- Pressure shell of a DN150 butterfly valve, clamped in a 70 mm gap between flanges by eight bolts up to M20 on any circle from 235 to 241.5 mm, the first 22.5° from the stem.
- Heights run along the stem from the pipe axis.
- Rubber liner: 168 mm outside; 201 mm lips, inner faces 32 mm either side of mid-plane, with 4.5 × 2.5 mm inward beads; 21 mm wide tab; 35 mm collar up to +90.
- Stem: 19.9 mm journal down to −117, 24 mm of it bearing either side of an O-ring, with a 24 mm washer below; 35 mm bush from +90 to +157.
- Pad at +168: ISO 5211 F07, also an index plate with a 3 mm key and two 10 mm sleeves.
- Snap cap, 25 mm, at −134.
- Centring inserts: 2.5 × 26 mm ribs across the bolt openings, at radius 114.
- Loads: 10 bar; 9 kN sideways per stem bearing; 90 Nm at the pad.
- 0 to 60 °C; 5,000 a year.

The bolt circles vary, so the bolts get slots: 23 mm wide, reaching from 230 to 242 mm. One body then serves every drilling.

I mould it in PP-GF30, in a tool that opens along the pipe, with side slides for neck and foot. A solid 70 mm ring would sink, so every thick region is cored. The ring has two rows of pockets from each face, hidden under the liner's lips, and the walls between them carry the rubber. Horseshoe cores hollow the bolt bosses from the back. The pad is cored under the index plate and the foot under its cap.

A drafted bore would carry the journal on one edge. It is therefore moulded at 19 mm and reamed parallel to 20 mm. The mean pressure is 9,000/(19.9 × 24) = 19 MPa.

The four pad holes are 10.1 mm, to take sleeves or M8 bolts. That is looser than the standard's 9 mm.

The model, in CadQuery:

```python
"""Body. Lies on its back: the pipe runs along z, the stem along y."""

import cadquery as cq
from math import cos, radians, sin, sqrt, tan

DRAFT, CORE_DRAFT = 1, 0.6
PLAY = 0.2
BARB = 0.2
LEAD_ANGLE, LEAD_L = 20, 2.5  # lead-in for O-rings, ISO 3601-2
LEAD_W = LEAD_L * tan(radians(LEAD_ANGLE))
SLOPE = tan(radians(CORE_DRAFT))
FACE_TO_FACE = 70  # ISO 5752 series 25
BOLTS, SLOT_W, BOLT_MIN, BOLT_MAX = 8, 23, 230, 242  # for flanges to EN 1092 PN10, ASME B16.5 class 150 and JIS 10K
SLOT_R, SLOT_L = (BOLT_MIN + BOLT_MAX) / 4, (BOLT_MAX - BOLT_MIN) / 2
GROOVE_W, GROOVE_SPAN, GROOVE_PITCH = 2.4, 26, 8
BODY_BORE, BOSS_L, WEB_BLEND = 168, 64, 6
FOOT_H, FOOT_D, POCKET_D, WASHER_Z, NECK_BORE, PAD_Z, PAD_T = 134, 40, 25, -117, 35, 168, 10
RING_D, BOSS_W, BOSS_BLEND, WEB_T, NECK_D, GUSSET_T = 209, 45, 2.5, 7, 42, 4  # sized for even walls
SKIN, BODY_RIB, THIN_WALL, WEB_FLOOR = 3.5, 2.5, 2, -0.3  # what the cores leave of the body
BOSS_WALL, BOSS_CORE_R = 1.7, 2.6  # wall and corners of a boss's core at its mouth
RING_CORES = [(88, 93.3), (96.3, 100.5)]  # radii of two rows of pockets under the liner's lips
RING_RIBS = [[(18, 90)], [(2, 90), (BOLTS, 180 / BOLTS)]]  # number and first angle of the ribs in each row
FOOT_CORE, JOURNAL_BOSS_D = (14.5, 17.8, 31), 28  # radii and depth of the slots in the foot; the journal's tube in the ring
BORE_LAND = BODY_BORE / 2 + LEAD_L
PAD_D, PAD_CIRCLE, SPIGOT_D, SPIGOT_H = 90, 70, 55, 4  # ISO 5211 F07
PAD_KEY_W, PAD_KEY_H = 3, 5.5  # notch for the plate's key
PAD_POCKET = (5, 12)  # diameter and depth of the pockets over the web
GUSSET = [(0, 102), (BOSS_L / 2, 102), (26, PAD_Z - PAD_T - 0.5)]
PLUG_BARB = 0.15
LIP_D = 201
LIP_X = 32
LIP_T = 4
BEAD_W = 4.5
BEAD_H = 2.5
TAB_W = 21
TAB_T = 3.5
STEM_W = 20
CORED_D = 19  # the journal's bore as moulded; it is reamed parallel
THROAT_Z = BORE_LAND + (STEM_W - CORED_D) / 2 * LEAD_L / LEAD_W
SLEEVE = (8.2, 10, 15)  # dowels the plate to the pad, and limits how far its screw squeezes them
SLEEVE_HOLE = SLEEVE[1] + PLAY / 2  # the pad's four holes take a sleeve, or an M8 bolt with the coarse play of ISO 273


def bore_r(d, z):
    """Radius of a drafted stem bore at this distance from the pipe's axis."""
    return d / 2 + (z - BORE_LAND) * SLOPE


def trough(inner, outer, mouth, floor):
    """Section of a drafted ring pocket."""
    lean = abs(floor - mouth) * tan(radians(DRAFT))
    corners = [(inner, mouth), (outer, mouth), (outer - lean, floor), (inner + lean if inner else 0, floor)]
    return corners if floor > mouth else corners[::-1]


def bead(r, mouth, inward, barb=BARB):
    """Wall of a cap's skirt or of its seat, from the mouth inward: lead-in, throat and bead."""
    return [(r + barb * rise, mouth + inward * barb * depth) for rise, depth in ((1, 0), (0, 3), (0, 5), (1, 8), (1, 11), (0, 14))]


def liner_back():
    """Half of the face on which the liner lies in the body: bore, lip and bead, as radius and distance from the middle."""
    bore, lip = BODY_BORE / 2, LIP_D / 2
    return [(bore, 0), (bore + LIP_X * SLOPE, LIP_X), (lip - BEAD_W, LIP_X), (lip - BEAD_W, LIP_X - BEAD_H), (lip, LIP_X - BEAD_H)]


def turn(x, y, angle):
    """The point turned about the pipe's axis."""
    c, s = cos(radians(angle)), sin(radians(angle))
    return x * c - y * s, x * s + y * c


def polar(radius, count, angle=0):
    """Places spread evenly over a circle and turned with it."""
    return [
        cq.Location((0, 0, 0), (0, 0, 1), angle + 360 * i / count) * cq.Location((radius, 0, 0))
        for i in range(count)
    ]


def pocket_row(inner, outer, rib_t, ribs):
    """Sketch of a ring of pockets, parted by ribs given as number and first angle."""
    row = cq.Sketch().circle(outer).circle(inner, mode="s")
    for count, angle in ribs:
        row = row.push(polar(inner, count, angle)).rect(4 * (outer - inner), rib_t, mode="s").reset()
    return row.clean()


def ring_outline():
    """Outline of the ring and its bolt bosses, with blends between them."""
    r, w, end = RING_D / 2, BOSS_W / 2, BOLT_MAX / 2
    x = sqrt((r + BOSS_BLEND) ** 2 - (w + BOSS_BLEND) ** 2)  # where a boss's side meets its blend
    share = r / (r + BOSS_BLEND)
    rx, ry = x * share, (w + BOSS_BLEND) * share  # where the blend meets the ring
    step = 360 / BOLTS
    outline = cq.Workplane("XY").moveTo(*turn(x, -w, step / 2))
    for i in range(BOLTS):
        angle = (i + 0.5) * step
        outline = (
            outline.lineTo(*turn(end, -w, angle))
            .tangentArcPoint(turn(end, w, angle), relative=False)
            .lineTo(*turn(x, w, angle))
            .tangentArcPoint(turn(rx, ry, angle), relative=False)
            .tangentArcPoint(turn(rx, -ry, angle + step), relative=False)
            .tangentArcPoint(turn(x, -w, angle + step), relative=False)
        )
    return outline.close()


def boss_core():
    """The horseshoe by which a bolt boss is cored from the back."""
    wall = BOSS_WALL + BOSS_L / 2 * SLOPE
    lip_r, outer_r, slot_r = LIP_D / 2 + BOSS_WALL, BOSS_W / 2 - wall, SLOT_W / 2 + wall
    near, far = SLOT_R - SLOT_L / 2, SLOT_R + SLOT_L / 2
    # centres of the rounded corners, at the boss's side and at the bolt slot
    reach = lip_r + BOSS_CORE_R
    ay = outer_r - BOSS_CORE_R
    ax = sqrt(reach**2 - ay**2)
    bx = (near**2 + reach**2 - (slot_r + BOSS_CORE_R) ** 2) / (2 * near)
    by = sqrt(reach**2 - bx**2)
    # where they meet the lip's wall and the slot's wall
    share = lip_r / reach
    slot_share = slot_r / (slot_r + BOSS_CORE_R)
    cx, cy = near + (bx - near) * slot_share, by * slot_share
    outline = (
        cq.Workplane("XY")
        .moveTo(BOLT_MAX / 2, outer_r)
        .lineTo(ax, outer_r)
        .tangentArcPoint((ax * share, ay * share), relative=False)
        .tangentArcPoint((bx * share, by * share), relative=False)
        .tangentArcPoint((cx, cy), relative=False)
        .tangentArcPoint((near, slot_r), relative=False)
        .lineTo(far, slot_r)
        .tangentArcPoint((far, -slot_r), relative=False)
        .lineTo(near, -slot_r)
        .tangentArcPoint((cx, -cy), relative=False)
        .tangentArcPoint((bx * share, -by * share), relative=False)
        .tangentArcPoint((ax * share, -ay * share), relative=False)
        .tangentArcPoint((ax, -outer_r), relative=False)
        .lineTo(BOLT_MAX / 2, -outer_r)
        .tangentArcPoint((BOLT_MAX / 2, outer_r), relative=False)
        .close()
        .val()
    )
    grooves = (
        cq.Workplane("XY")
        .moveTo(SLOT_R, 0)
        .rect(GROOVE_PITCH + GROOVE_W, GROOVE_SPAN)
        .offset2D(THIN_WALL)
        .val()
    )
    shoe = cq.Sketch().face(outline).face(grooves, mode="s")
    return (
        cq.Workplane("XY", origin=(0, 0, -FACE_TO_FACE / 2))
        .placeSketch(shoe)
        .extrude((FACE_TO_FACE + BOSS_L) / 2 - SKIN, taper=CORE_DRAFT)
    )


def ring_cores():
    """The pockets by which the ring is cored from both faces, under the liner's lips."""
    cores = cq.Workplane("XY")
    for (inner, outer), ribs in zip(RING_CORES, RING_RIBS):
        cores = cores.union(
            cq.Workplane("XY", origin=(0, 0, -FACE_TO_FACE / 2))
            .placeSketch(pocket_row(inner, outer, THIN_WALL, ribs))
            .extrude((FACE_TO_FACE - THIN_WALL) / 2, taper=CORE_DRAFT)
        )
    return cores.mirror("XY", union=True)


def web_outline(z, inset=0):
    """Outline of the web at this height: it has eight sides, and runs on up the neck."""
    corners = [turn(BOLT_MAX / 2, 0, (i + 2.5) * 360 / BOLTS) for i in range(BOLTS)]
    x, y = (PAD_D - BOSS_W) / 2, corners[0][1]
    return (
        cq.Workplane("XY", origin=(0, 0, z))
        .polyline([*corners, (x, y), (x, PAD_Z), (-x, PAD_Z), (-x, y)])
        .close()
        .offset2D((BOSS_W - 1) / 2 + WEB_BLEND)
        .offset2D(-WEB_BLEND - inset)
    )


reamed = True

face, ring_r = FACE_TO_FACE / 2, RING_D / 2
pad = cq.Workplane("ZX", origin=(0, PAD_Z, 0))

# ring and bolt bosses
body = ring_outline().extrude(BOSS_L / 2, taper=CORE_DRAFT)

# raised face
body = body.union(
    cq.Workplane("XY", origin=(0, 0, BOSS_L / 2))
    .circle(ring_r - BOSS_L / 2 * SLOPE - 0.1)
    .extrude(face - BOSS_L / 2, taper=DRAFT)
)

# gusset and top pad
gusset = (
    cq.Workplane("XY")
    .polyline([
        (-GUSSET_T / 2, 0), (GUSSET_T / 2, 0), (GUSSET_T / 2, PAD_Z - PAD_T), (PAD_D, PAD_Z - PAD_T),
        (PAD_D, PAD_Z + PAD_T), (-PAD_D, PAD_Z + PAD_T), (-PAD_D, PAD_Z - PAD_T), (-GUSSET_T / 2, PAD_Z - PAD_T),
    ])
    .close()
    .extrude(face, taper=CORE_DRAFT)
    .intersect(
        cq.Workplane("XY")
        .polyline([*GUSSET, (PAD_D / 2, GUSSET[-1][1]), (PAD_D / 2, PAD_Z), (0, PAD_Z)])
        .close()
        .revolve()
    )
)
body = body.union(gusset).mirror("XY", union=True)

# the web is hollowed from the back, and ends within the pad
web = (
    web_outline(0)
    .extrude(WEB_T / 2, taper=CORE_DRAFT)
    .mirror("XY", union=True)
    .cut(web_outline(-WEB_T / 2, THIN_WALL).extrude(WEB_T / 2 + WEB_FLOOR, taper=DRAFT))
    .cut(cq.Workplane("ZX", origin=(0, PAD_Z - PAD_T / 2, 0)).rect(PAD_D, 2 * PAD_D).extrude(PAD_D))
)
body = body.union(web)

# foot
body = body.union(cq.Workplane("XZ").circle(FOOT_D / 2).extrude(FOOT_H))
body = body.cut(ring_cores())

# neck, and the journal's tube
for plane, d, length in (("ZX", NECK_D, PAD_Z), ("XZ", JOURNAL_BOSS_D, ring_r)):
    body = body.union(cq.Workplane(plane).circle(d / 2).extrude(length))

core = boss_core()
for i in range(BOLTS):
    body = body.cut(core.rotate((0, 0, 0), (0, 0, 1), (i + 0.5) * 360 / BOLTS))

# walls of the pad's pockets
body = body.union(
    cq.Workplane("ZX", origin=(0, PAD_Z - PAD_POCKET[1] - THIN_WALL, 0))
    .polarArray(PAD_CIRCLE / 2, 90, 360, 2)
    .circle(PAD_POCKET[0] / 2 + THIN_WALL)
    .extrude(PAD_T)
)

# seat of the liner
body = body.cut(
    cq.Workplane("XZ")
    .polyline([(0, 0), *liner_back(), (LIP_D / 2 + 0.1, face), (0, face)])
    .close()
    .revolve()
    .mirror("XY", union=True)
)

# notch for the liner's tab
flare = 2 * TAB_T * tan(radians(DRAFT))
body = body.cut(
    cq.Workplane("XY", origin=(ring_r, 0, LIP_X + LIP_T - TAB_T))
    .rect(TAB_W, TAB_W + 1)
    .workplane(offset=TAB_T)
    .rect(TAB_W + flare, TAB_W + 1 + flare)
    .loft(ruled=True)
)

# neck bore, pad recess, journal bore and foot pocket
mouth = PAD_Z - SPIGOT_H
neck_r = bore_r(NECK_BORE, mouth - LEAD_L)
for section in (
    [(0, 0), (NECK_BORE / 2, 0), (NECK_BORE / 2, BORE_LAND), (neck_r, mouth - LEAD_L), (neck_r + LEAD_W, mouth), (0, mouth)],
    trough(0, SPIGOT_D / 2 + 0.1, PAD_Z, mouth),
    [(0, -FOOT_H), *bead(POCKET_D / 2, -FOOT_H, 1, PLUG_BARB), (POCKET_D / 2 - 0.15, WASHER_Z),
     (bore_r(CORED_D, -WASHER_Z), WASHER_Z), (CORED_D / 2, -THROAT_Z), (STEM_W / 2 + LEAD_W, -BODY_BORE / 2), (STEM_W / 2 + LEAD_W, 0), (0, 0)],
):
    body = body.cut(cq.Workplane("XY").polyline(section).close().revolve())
if reamed:
    body = body.cut(cq.Workplane("XZ").circle(STEM_W / 2).extrude(FOOT_H))

# the foot is cored under its cap
body = body.cut(
    cq.Workplane("XZ", origin=(0, -FOOT_H, 0))
    .placeSketch(pocket_row(FOOT_CORE[0], FOOT_CORE[1], THIN_WALL, [(4, 0)]))
    .extrude(-FOOT_CORE[2], taper=CORE_DRAFT)
)

# the pad is cored under the plate
depth = PAD_T - SKIN
pad_core = (
    pad.circle(PAD_D / 2 - BODY_RIB)
    .extrude(-depth, taper=DRAFT)
    .intersect(pad.rect(FACE_TO_FACE - 2 * BODY_RIB, PAD_D).extrude(-depth, taper=DRAFT))
    .cut(pad.circle(SPIGOT_D / 2 + BODY_RIB).extrude(-depth, taper=-DRAFT))
    .cut(pad.rect(BODY_RIB, PAD_D).extrude(-depth, taper=-DRAFT))
    .cut(pad.moveTo(PAD_D / 2, 0).rect(PAD_D, PAD_KEY_W + 2 * BODY_RIB).extrude(-depth, taper=-DRAFT))
)
for count, angle, d in ((4, 45, SLEEVE_HOLE), (2, 90, PAD_POCKET[0])):
    pad_core = pad_core.cut(
        pad.polarArray(PAD_CIRCLE / 2, angle, 360, count).circle(d / 2 + SKIN).extrude(-depth, taper=-DRAFT)
    )
body = body.cut(pad_core)
body = body.cut(
    cq.Workplane("ZX", origin=(0, PAD_Z - SPIGOT_H, 0))
    .placeSketch(pocket_row(NECK_D / 2, SPIGOT_D / 2, BODY_RIB, [(4, 0)]))
    .extrude(SPIGOT_H + SKIN - PAD_T, taper=DRAFT)
)

body = body.cut(pad.polarArray(PAD_CIRCLE / 2, 45, 360, 4).circle(SLEEVE_HOLE / 2).extrude(-PAD_T - 1))
body = body.cut(pad.polarArray(PAD_CIRCLE / 2, 90, 360, 2).circle(PAD_POCKET[0] / 2).extrude(-PAD_POCKET[1], taper=DRAFT))
body = body.cut(pad.moveTo(PAD_D / 2, 0).rect(PAD_D, PAD_KEY_W + PLAY / 2).extrude(-PAD_KEY_H, taper=DRAFT))

# bolt slots, narrowest at the middle
flare = FACE_TO_FACE * SLOPE
back = cq.Workplane("XY", origin=(0, 0, -face))
slots = (
    back.polarArray(SLOT_R, 180 / BOLTS, 360, BOLTS)
    .slot2D(SLOT_L + SLOT_W + flare, SLOT_W + flare)
    .extrude(face, taper=CORE_DRAFT)
)
for r in (SLOT_R - GROOVE_PITCH / 2, SLOT_R + GROOVE_PITCH / 2):
    slots = slots.union(
        back.polarArray(r, 180 / BOLTS, 360, BOLTS)
        .slot2D(GROOVE_SPAN + flare, GROOVE_W + flare, 90)
        .extrude(face, taper=CORE_DRAFT)
    )
body = body.cut(slots.mirror("XY", union=True))

result = body
```
